The filter wheel of a plate reader turns on a short fixed axle inside a removable cartridge. Design the axle; distances run from the inner face of the bracket that holds it.

- Bracket: 2 mm sheet with a 3.4 mm hole, reached from its outer side.
- Wheel: hard-anodised aluminium, 17 mm thick, 6 mm bore. Its far face has a counterbore 9.5 mm wide and 2.1 mm deep. Nominally the wheel begins 0.7 mm from the bracket.
- A fixed plate stands 18 mm from the bracket and must never be touched.
- The wheel turns freely without oil, which could creep onto the filters, and has under 1 mm end float.
- Drive: a pinion of 10 mm pitch radius on a 0.06 N m motor, meshing about 3 mm from the bracket, with a 20° pressure angle.
- 800 a year.

The wheel has to run dry and stay on its axle in a very shallow space. Brass C360 runs against hard-anodised aluminium without oil, and it turns and taps cleanly, so the axle is one turned piece.

The journal is 5.94 mm in the 6 mm bore. It is 15.7 mm long, while the wheel's hub under the counterbore is 14.9 mm, so the wheel has 0.8 mm end float and can't be pinched when the screw is tightened.

The head is 9 mm wide and 1.9 mm thick and sits in the counterbore. The whole axle is 17.6 mm long, which keeps 0.4 mm to the fixed plate. The wheel comes closer: floated out against the head, its far face stands 15.7 + 2.1 = 17.8 mm from the bracket, 0.2 mm short of the plate. The 0.06 mm play in the bore can tilt the 56 mm wheel and take another 0.1 mm at its rim, so the journal must not be turned longer than 15.7 mm.

An M3 thread in the plain end takes a screw through the bracket, so nothing stands out on the wheel's side. The tooth load is 60 N mm / 10 mm / cos 20° = 6.4 N. At 3.2 mm from the bracket it bends the drilled journal with 6.4 x 3.2 / 19 mm³ = 1 MPa.

The model, in FreeCAD:

```python
"""Axle. It lies along z; z = 0 is the wheel's nominal near face, and the bracket's inner face is at z = -0.7."""

import FreeCAD as App
import Part
from FreeCAD import Vector

WHEEL_T = 17
AXLE_HEAD = 2.1
BAY_WALL = (-8, 6)
GEAR_X = 9
CARTRIDGE_T = 2
PLAY = 0.3


root, head = BAY_WALL[1] + PLAY + CARTRIDGE_T - GEAR_X, WHEEL_T - AXLE_HEAD + 0.1
axle = Part.makeCylinder(2.97, head - root, Vector(0, 0, root))
axle = axle.fuse(Part.makeCylinder(4.5, 1.9, Vector(0, 0, head)))
axle = axle.cut(Part.makeCylinder(1.5, 9, Vector(0, 0, root))).removeSplitter()

result = axle
Part.show(result)
```
